Two joints of a robot arm have hollow gears, with cables running through a shaft that spins at up to 3,600 rpm. The cables need a liner that turns slowly with the gear's output and keeps them off the shaft. 120 a year.

Datum: the output's face.

- The spinning shaft has a bore of 36. Behind it sits a pulley, whose screw heads end 88 from the datum in one joint and 92 in the other.
- Up to 105 behind the datum is free.
- The next link closes over the output. It has a round recess, 56 wide and 3 deep, for whatever holds the liner. Beyond the recess the link's hole is 44 wide; the output's own hole is 36 in one joint and 44.6 in the other.
- Up to four cables of 6 mm pass through, and twist as the joint turns.
- The link is lowered over the liner blind.
- Some grease; no outside load.

A flanged tube can be held without a single screw: its flange lies in the 3 mm recess, and the next link shuts it in. The flange is 55.9 across, 0.1 smaller than the recess, with a 2.2 chamfer to lead the link on.

Until the link is on, the tube can lie 2 mm off centre in the shaft's bore. With a chamfer of 0.5, chamfer and play would catch only 0.55; with 2.2 they catch 2.25, and the link finds the flange blind. The flange is 2.8 thick. At 3, just as the recess is deep, and with 0.1 either way on each, it could stand 0.2 proud and hold the link off the output. At 2.8 the play is 0.4 at most. The flange can tip between its rim and the chamfer's upper edge on the far side, 54 apart, which lets the tube's far end swing by 0.4 x 95 / 54 = 0.7, well within its 2 mm.

The tube's outside is 32, which leaves 2 mm all round to the spinning bore. A bore of 25 leaves a wall of 3.5. Four 6 mm cables bundle to about 14.5, so they lie loosely and can twist.

It reaches 95 behind the output's face, 3 past the screw heads in the deeper joint and 7 in the other. One length therefore serves both.

Cables rub at the mouths, so both inner edges are rounded to 1.5. Acetal is slippery, stands grease and turns cleanly. It is turned from bar.

The part in OpenSCAD (millimetres):

```openscad
// Lead tube.

$fn = 96;

lead_tube = [25, 32, 95];  // bore, outside, length: turns with the gear's output, and keeps the leads off the fast shaft and its pulley
lead_tube_flange = [56, 3];  // the link's recess: diameter, depth

tube_lip = 1.5;
tube_lead_in = 2.2;  // the link finds the flange even where the loose tube lies 2 off centre
tube_play = 0.1;  // the flange is that much smaller
tube_sunk = 0.2;  // and thinner than the link's recess

// A clockwise quarter circle about a centre, starting at an angle.
function quarter(centre, radius, start, steps = $fn / 4) =
    [for (i = [0:steps]) let (a = start - 90 * i / steps) centre + radius * [cos(a), sin(a)]];

// Its flange lies on the reducer's output, shut in by the next link.
module make_lead_tube() {
    bore = lead_tube[0] / 2;
    outside = lead_tube[1] / 2;
    length = lead_tube[2];
    lip = tube_lip;
    rim = (lead_tube_flange[0] - tube_play) / 2;
    thick = lead_tube_flange[1] - tube_sunk;

    rotate_extrude()
        polygon(concat(
            quarter([bore + lip, thick - lip], lip, 180),
            [
                [rim - tube_lead_in, thick],
                [rim, thick - tube_lead_in],
                [rim, 0],
                [outside, 0]
            ],
            quarter([outside - lip, -length + lip], lip, 0),
            quarter([bore + lip, -length + lip], lip, -90)
        ));
}

make_lead_tube();
```
